Inside a grapple's turning body, two oil lines come down through a spindle and must turn outward to hoses, one to the front and one to the rear. Taking the centre of the spindle's flat 60 mm foot as datum, the 13 mm oil ways lie 14 mm to front and rear, and two M10 threads, 17 mm deep, lie 19 mm to left and right. The hoses have G 3/8 elbows with 12 mm studs. Pressure is 250 bar, flow 20 L/min. A cylinder's fittings swing past 45 mm below the foot, and the body's side plates stand 115 mm to front and rear. The yearly need is 300.

Two right-angled oil ways in little height suit a drilled block, milled from C45: 65 × 80 mm and 32 mm high, which leaves 13 mm to the swinging fittings.

Each way starts at the top in a seat 19 mm across and 1.5 mm deep for a 15 × 2 mm O-ring, squeezed by a quarter. At 250 bar the oil pushes on that circle with 7.1 kN, or 14 kN if both lines are live. Two M10 screws hold that easily. Their heads sink 11 mm into the underside, out of the cylinder's path.

The G 3/8 ports enter from the ends of the 80 mm length, 17 mm below the top. That leaves over 6 mm of steel under the thread and over 8 mm above it. They are tapped 14.5 mm deep for the 12 mm studs, then continue at 8 mm to meet the 10 mm down-ways. The screws sit on the other axis, so no drilling comes near them.

CAD program (build123d, mm):

```python
"""Connection block."""

import math
from build123d import *

G38 = (16.66, 1.337, 15.25)  # oil ports, ISO 228 G 3/8
CLEAR = {8: 9, 10: 11, 12: 13.5, 16: 17.5}  # clearance holes
PORT_TAP, PORT_DRILL, OIL_D = 14.5, 18, 8  # depths of an oil port, and its oil way
SPINDLE_WAY_Y = 14
BLOCK, BLOCK_BOLTS, BLOCK_SINK, BLOCK_PORT_Z = (65, 80, 32), [(-19, 0), (19, 0)], (18, 11), -17
BLOCK_RING_SEAT = (19, 1.5)
BLOCK_WAY = (10, 22)


def section(*points):
    """Half the section of a turned piece, from (diameter, z) points."""
    with BuildSketch(Plane.XZ) as half:
        Polygon(*((d / 2, z) for d, z in points), align=None)
    return half.sketch


def facing(at, way):
    """A place on a face, z pointing out of it."""
    return Plane(origin=at, z_dir=way).location


def drilling(*steps, point=False):
    """A stepped hole down from z = 0, from (diameter, depth) steps; it may end in the point of a 140 degree drill."""
    with BuildPart() as hole:
        for d, depth in steps:
            Cylinder(d / 2, depth, align=(Align.CENTER, Align.CENTER, Align.MAX))
        if point:
            revolve(section((0, -depth), (d, -depth), (0, -depth - d / 2 * math.tan(math.radians(20)))), Axis.Z)
    return hole.part


def oil_port(depth):
    return drilling((G38[0], PORT_TAP), (G38[2], PORT_DRILL), (OIL_D, depth))


with BuildPart() as block:
    Box(*BLOCK, align=(Align.CENTER, Align.CENTER, Align.MAX))
    with Locations(*(facing((*p, -BLOCK[2]), (0, 0, -1)) for p in BLOCK_BOLTS)):
        add(drilling(BLOCK_SINK, (CLEAR[10], BLOCK[2])), mode=Mode.SUBTRACT)
    for side in (-1, 1):
        with Locations((0, side * SPINDLE_WAY_Y, 0)):
            add(drilling(BLOCK_RING_SEAT, BLOCK_WAY), mode=Mode.SUBTRACT)
        with Locations(facing((0, side * BLOCK[1] / 2, BLOCK_PORT_Z), (0, side, 0))):
            add(oil_port(BLOCK[1] / 2 - SPINDLE_WAY_Y), mode=Mode.SUBTRACT)

result = block.part
```
